Main structure and heat path of a plug-in spacecraft computer; 200 a year. Datum: module floor z = 0, front y = 0, centreline x = 0; mm.

- Chassis: channels 98 between floors, 84 between mouths. The ribs under the clamps end at y = 72, ahead of the rear panel's side screws. Cold faces at z = 22.
- Clamps: 5.4 wide, centred at x = ±44.4, pushing up at z = 17.7 with 2,700 N each. Each needs:
  - a seat for a 3.94 spigot, 1.5 tall, at y = 10.5
  - an M2 side thread at y = 4.6, z = 15.1
  - room for a spring and eyes, 4.2 wide and 2.4 tall, y = 17 to 63.3
  - a rear-entry track to y = 69.6 for a 2.8 bead at z = 19.7 on a 1.3 neck
- Board: top at z = 5.5, held by M2.5 screws at (±35.5, 31.5), (±35.5, 64), (3.5, 22.5), (0, 74), and at (±36, 14.5) over 3.4 blocks.
- Chips: 1.5 tall at (5, 44), 1.1 tall at (−21, 44); pads squeezed to 1.5.
- Connector: 62.4 wide, back to y = 16.5, up to z = 17.7.
- Heat: 3 W, in vacuum.
- Covers and rear panel fasten to it.

Heat has to cross from mid-board to both cold faces without air, so walls, flanges and deck are one piece of 6061-T6. It is milled from plate and nickel plated.

The deck is 3.8 mm thick. With 1.5 W to each side over a 40 mm wide strip, it loses about 2.3 °C. Pedestals come down to 1.5 mm above each chip. The deck is cut away 66 mm wide at the front for the connector.

The flange is 4.3 mm thick. The clamp pushes it straight against the cold face, so it works mainly in compression. A groove 2.5 mm deep takes the spring and eyes and leaves 1.8 mm of metal. The keyhole from the rear guides the bead. The spigot's slot is 4 mm along the module and 4.3 mm across it, because the wall already places the clamp sideways.

Posts 6 mm across hold the board, and those near the walls are webbed to them. Pockets open from above or below and have rounded corners for the cutter.

The part in FreeCAD (millimetres):

```python
"""Heat frame."""

from math import copysign, radians, tan

import FreeCAD as App
import Part
from FreeCAD import Vector

HEIGHT = 22  # fits a slot pitch of 25.4
BODY_W, FRAME_L, WALL = 83, 79, 2.2
OVERALL_W, FLANGE_T = 96.5, 4.3
FOOT_L = 2.5  # the walls reach the floor ahead of the bottom cover
CORNER_R = 0.5
EDGE = 0.3
INNER_W = BODY_W - 2 * WALL
FLANGE_Z = HEIGHT - FLANGE_T
DECK_Y, DECK_Z, DECK_TOP = 18.5, 13.2, 17
POCKET_R, WEB_R = 3.5, 3.2
POST_D, POST_X = 6, 35.5
SIDE_POSTS = [(side * POST_X, y) for side in (-1, 1) for y in (31.5, 64)]
POSTS = SIDE_POSTS + [(3.5, 22.5), (0, 74)]
POST_THREAD, POST_DRILL = 5.5, 7.5  # depths
TOP_SCREWS = [(side * 35, y) for side in (-1, 1) for y in (23.5, 72.5)] + [(-8.5, 43.5), (18, 43.5)]
BOTTOM_T = 2
SEAT_Z = BOTTOM_T + 0.2  # clear of the walls, so that the screws clamp a thin board too
PANEL_SCREW_Y, PANEL_SCREW_Z = 76.3, 5.2
DECK_SCREWS = [(side * 38.5, (DECK_Z + DECK_TOP) / 2) for side in (-1, 1)]  # M2.5, through the panel into the deck
DECK_THREAD, DECK_DRILL = 7, 8  # depths
M2_CLEAR = 2.2
BOARD_Z = 3.9
BOARD_T = 1.6
BOARD_TOP = BOARD_Z + BOARD_T
PROCESSOR = dict(at=(5, 44), height=1.5, pad=16)  # LQFP-144
FPGA = dict(at=(-21, 44), height=1.1, pad=12)
PAD_GAP = 1.5
PAD_R = 2
GUIDE_X, GUIDE_Y = 36, 0.8
GUIDE_FOOT_H = 3.4
GUIDE_POST_Y = 13.7
FRONT_POSTS = [(side * GUIDE_X, GUIDE_Y + GUIDE_POST_Y) for side in (-1, 1)]  # they clamp guide blocks and board to the frame
FRONT_POST_Z = BOARD_TOP + GUIDE_FOOT_H
LOCK_W = 5.4
LOCK_GAP = 0.2
LOCK_X = BODY_W / 2 + LOCK_GAP + LOCK_W / 2
RAMP = 35
LOCK_END = 75.5
TAIL_RAMP = 20
ANCHOR_SCREW_Y, ANCHOR_SCREW_DROP = 4.6, 2.6
SCREW_L = 65
THRUST_T = 1
HEAD_Y = LOCK_END + THRUST_T
SPIGOT_D = 4
SPIGOT_H = 1.5
SPIGOT_Y = 10.5
SPIGOT_FLOAT = 0.3
KEYHOLE_D = 3
KEYHOLE_Z = 2
KEYHOLE_L = 10.5
SLIT_W = 1.5
EYE_L = 2.5
EYE_W = 4.2
STUD_Y = 41
STUD_D = 3.4
EYE_REACH = 21
GROOVE_DEPTH, GROOVE_PLAY, GROOVE_R, GROOVE_END = 2.5, 0.2, 1.6, 1  # room in the flange for spring and eyes
FRONT_EYE, REAR_EYE = STUD_Y - EYE_REACH, STUD_Y + EYE_REACH
RUN, TAIL_RUN = tan(radians(RAMP)), tan(radians(TAIL_RAMP))  # advance of a ramp for each mm of rise
TRAVEL = HEAD_Y - SCREW_L - ANCHOR_SCREW_Y - 2 / 2  # until the draw screw's tip meets the anchor screw
RISE = TRAVEL / (3 * RUN + TAIL_RUN)


def pedestal_z(chip):
    return BOARD_TOP + chip["height"] + PAD_GAP


def upright_edges(shape):
    """The upright edges of a block or an extrusion."""
    return [edge for edge in shape.Edges if edge.BoundBox.ZLength > 0.1]


def rounded_block(origin, width, length, height, radius):
    """A block with rounded upright edges, standing on the origin."""
    x, y, z = origin
    block = Part.makeBox(width, length, height, Vector(x - width / 2, y - length / 2, z))
    return block.makeFillet(radius, upright_edges(block))


def slot(origin, length, width, height, angle=0):
    """A block with round ends, standing on the origin."""
    r = width / 2
    s = length / 2 - r
    outline = Part.Wire([
        Part.LineSegment(Vector(-s, -r, 0), Vector(s, -r, 0)).toShape(),
        Part.Arc(Vector(s, -r, 0), Vector(s + r, 0, 0), Vector(s, r, 0)).toShape(),
        Part.LineSegment(Vector(s, r, 0), Vector(-s, r, 0)).toShape(),
        Part.Arc(Vector(-s, r, 0), Vector(-s - r, 0, 0), Vector(-s, -r, 0)).toShape(),
    ])
    body = Part.Face(outline).extrude(Vector(0, 0, height))
    body.Placement = App.Placement(Vector(*origin), App.Rotation(Vector(0, 0, 1), angle))
    return body


def rods(places, z, diameter, height):
    """Upright cylinders."""
    return [Part.makeCylinder(diameter / 2, height, Vector(x, y, z)) for x, y in places]


def spring_groove():
    """Under the right flange: a groove for the spring, and a pocket along the way of each jaw's eye."""
    width = STUD_D + GROOVE_PLAY
    groove = Part.makeBox(width, 2 * EYE_REACH, GROOVE_DEPTH, Vector(LOCK_X - width / 2, FRONT_EYE, FLANGE_Z))
    for eye, way in ((FRONT_EYE, RUN * RISE), (REAR_EYE, 3 * RUN * RISE)):
        groove = groove.fuse(
            rounded_block((LOCK_X, eye - way / 2, FLANGE_Z), EYE_W + GROOVE_PLAY, EYE_L + way + 2 * GROOVE_END, GROOVE_DEPTH, GROOVE_R)
        )
    return groove


def webbed_posts(places, z, height):
    """Posts with rounded webs to a stretch of each wall."""
    posts = []
    for x, y in places:
        inner, outer = copysign(INNER_W / 2, x), copysign(BODY_W / 2, x)
        web, stretch = POST_D / 2, POST_D / 2 + POCKET_R
        points = [
            Vector(px, py, z) for px, py in (
                (x, y - web), (inner, y - web), (inner, y - stretch), (outer, y - stretch),
                (outer, y + stretch), (inner, y + stretch), (inner, y + web), (x, y + web),
            )
        ]
        nose = Part.Arc(points[-1], Vector(x - copysign(web, x), y, z), points[0]).toShape()
        outline = Part.Wire(Part.makePolygon(points).Edges + [nose])
        post = Part.Face(outline).extrude(Vector(0, 0, height))
        corners = [
            edge for edge in upright_edges(post)
            if abs(edge.CenterOfMass.x - inner) < 1 and abs(edge.CenterOfMass.y - y) < POST_D
        ]
        posts.append(post.makeFillet(WEB_R, corners))
    return posts


# a wall and its flange
wall = Part.makeBox(WALL, FRAME_L, FLANGE_Z, Vector(INNER_W / 2, 0, 0))
wall = wall.makeFillet(CORNER_R, [edge for edge in upright_edges(wall) if edge.CenterOfMass.x > INNER_W / 2 + 1])
flange = Part.makeBox((OVERALL_W - INNER_W) / 2, FRAME_L, FLANGE_T, Vector(INNER_W / 2, 0, FLANGE_Z))
flange = flange.makeFillet(CORNER_R, [edge for edge in upright_edges(flange) if edge.CenterOfMass.x > INNER_W / 2 + 1])
flange = flange.makeChamfer(EDGE, [edge for edge in flange.Edges if edge.BoundBox.ZMin > HEIGHT - EDGE])
frame = wall.fuse(flange).removeSplitter()

# room for the bottom cover
frame = frame.cut(Part.makeBox(OVERALL_W, FRAME_L, SEAT_Z, Vector(-OVERALL_W / 2, FOOT_L, 0)))
for diameter, y, z in (
    (2, ANCHOR_SCREW_Y, FLANGE_Z - ANCHOR_SCREW_DROP),  # M2, tapped right through the thin wall
    (M2_CLEAR, PANEL_SCREW_Y, PANEL_SCREW_Z),
):
    frame = frame.cut(Part.makeCylinder(diameter / 2, BODY_W / 2, Vector(0, y, z), Vector(1, 0, 0)))

# a slot, since the wall places the anchor sideways
frame = frame.cut(slot((LOCK_X, SPIGOT_Y, FLANGE_Z), SPIGOT_D + SPIGOT_FLOAT, SPIGOT_D, SPIGOT_H + EDGE))
frame = frame.cut(spring_groove())
frame = frame.cut(
    Part.makeCylinder(KEYHOLE_D / 2, KEYHOLE_L, Vector(LOCK_X, FRAME_L, FLANGE_Z + KEYHOLE_Z), Vector(0, -1, 0))
)
frame = frame.cut(slot((LOCK_X, FRAME_L, FLANGE_Z), 2 * (KEYHOLE_L - EDGE), SLIT_W, KEYHOLE_Z, 90))
frame = frame.fuse(frame.mirror(Vector(0, 0, 0), Vector(1, 0, 0)))

# the deck reaches forward to the front posts
deck = Part.makeBox(
    INNER_W, FRAME_L - GUIDE_Y - GUIDE_POST_Y, DECK_TOP - DECK_Z,
    Vector(-INNER_W / 2, GUIDE_Y + GUIDE_POST_Y, DECK_Z),
)
deck = deck.cut(rounded_block((0, DECK_Y / 2, DECK_Z), 2 * GUIDE_X - POST_D, DECK_Y, DECK_TOP - DECK_Z, POCKET_R))
frame = frame.fuse(deck)
frame = frame.fuse(webbed_posts(FRONT_POSTS, FRONT_POST_Z, DECK_TOP - FRONT_POST_Z))
frame = frame.fuse(webbed_posts(SIDE_POSTS, BOARD_TOP, DECK_Z - BOARD_TOP))
frame = frame.fuse(rods(POSTS[len(SIDE_POSTS):], BOARD_TOP, POST_D, DECK_Z - BOARD_TOP))
for chip in (PROCESSOR, FPGA):  # pedestals
    z = pedestal_z(chip)
    frame = frame.fuse(rounded_block((*chip["at"], z), chip["pad"], chip["pad"], DECK_Z - z, PAD_R))
frame = frame.removeSplitter()

for diameter, depth in ((2.5, POST_THREAD), (2.05, POST_DRILL)):  # M2.5
    frame = frame.cut(rods(POSTS, BOARD_TOP, diameter, depth))
frame = frame.cut(rods(FRONT_POSTS, FRONT_POST_Z, 2.5, DECK_TOP - FRONT_POST_Z))  # M2.5
for diameter, depth in ((2.5, DECK_THREAD), (2.05, DECK_DRILL)):  # M2.5
    frame = frame.cut([
        Part.makeCylinder(diameter / 2, depth, Vector(x, FRAME_L, z), Vector(0, -1, 0)) for x, z in DECK_SCREWS
    ])
frame = frame.cut(rods(TOP_SCREWS, DECK_Z, 2, DECK_TOP - DECK_Z))  # M2

result = frame.removeSplitter()
Part.show(result)
```
